900 of these are needed a year, for the directly driven rotors of a crop-spraying drone. The part holds a rotor's bell in two ball bearings and carries its thrust of 128 N upward; torque goes from bell to propeller without it. Measured up from the lower bearing's lower face, the 12 mm bores of the inner rings lie at 0 to 6 and 21 to 27 mm, with a loose spacer between. The bell's 12.00 mm bore runs from 27 to 38 mm. On the bell's top sits the propeller hub, which needs centring in its 15.06 mm bore. A 15 × 2 mm washer on an M5 × 12 screw must clamp rings and spacer against the bell from below. It turns at up to 3950 rpm, in wet air with farm chemicals.

Wet air and three close fits call for stainless 303, turned and then ground where bearings and bell sit. The journal is 12.005 mm for the inner rings. Above them it grows to 12.03 mm, a press fit in the bell.

A head of 15 × 3 mm rests on the bell, so thrust pulls on a shoulder and not on the press fit. The same head centres the hub with 0.06 mm of play.

The lower end stops 0.3 mm inside the bearing's face. The washer therefore clamps the rings and never bottoms on the shaft. An M5 thread, 12 mm deep, takes the screw, which carries 128 / 14.2 = 9 MPa from thrust. A 4.2 mm bore runs on to the top.

The part in build123d (millimetres):

```python
"""Motor shaft. The lower bearing's lower face lies at z = -4, and z points up to the propeller."""

from build123d import *

SHAFT_D, SHAFT_PRESS, SHAFT_HEAD = 12, 0.03, (15, 3)
JOURNAL_D = SHAFT_D + 0.005                  # k5
BEARING_W = 6
BEARING_Z = (-4, 17)
SHAFT_SHORT = 0.3
BELL_BOSS_TOP = 34


def outline(points, plane=Plane.XZ):
    """A closed outline through points, as a sketch."""
    with BuildSketch(plane) as sketch:
        with BuildLine():
            Polyline(*points, close=True)
        make_face()
    return sketch.sketch


BASE_TOP = BEARING_Z[1] + BEARING_W
SHAFT_END, SHAFT_THREAD = BEARING_Z[0] + SHAFT_SHORT, 12

r, press, top = JOURNAL_D / 2, (SHAFT_D + SHAFT_PRESS) / 2, BELL_BOSS_TOP + SHAFT_HEAD[1]
with BuildPart() as shaft:
    revolve(outline([(2.5, SHAFT_END), (r - 0.5, SHAFT_END), (r, SHAFT_END + 0.5), (r, BASE_TOP + 0.5), (press, BASE_TOP + 1), (press, BELL_BOSS_TOP),
                     (SHAFT_HEAD[0] / 2, BELL_BOSS_TOP), (SHAFT_HEAD[0] / 2, top - 0.5), (SHAFT_HEAD[0] / 2 - 0.5, top), (2.1, top),
                     (2.1, SHAFT_END + SHAFT_THREAD), (2.5, SHAFT_END + SHAFT_THREAD)]), Axis.Z)       # M5

result = shaft.part
```
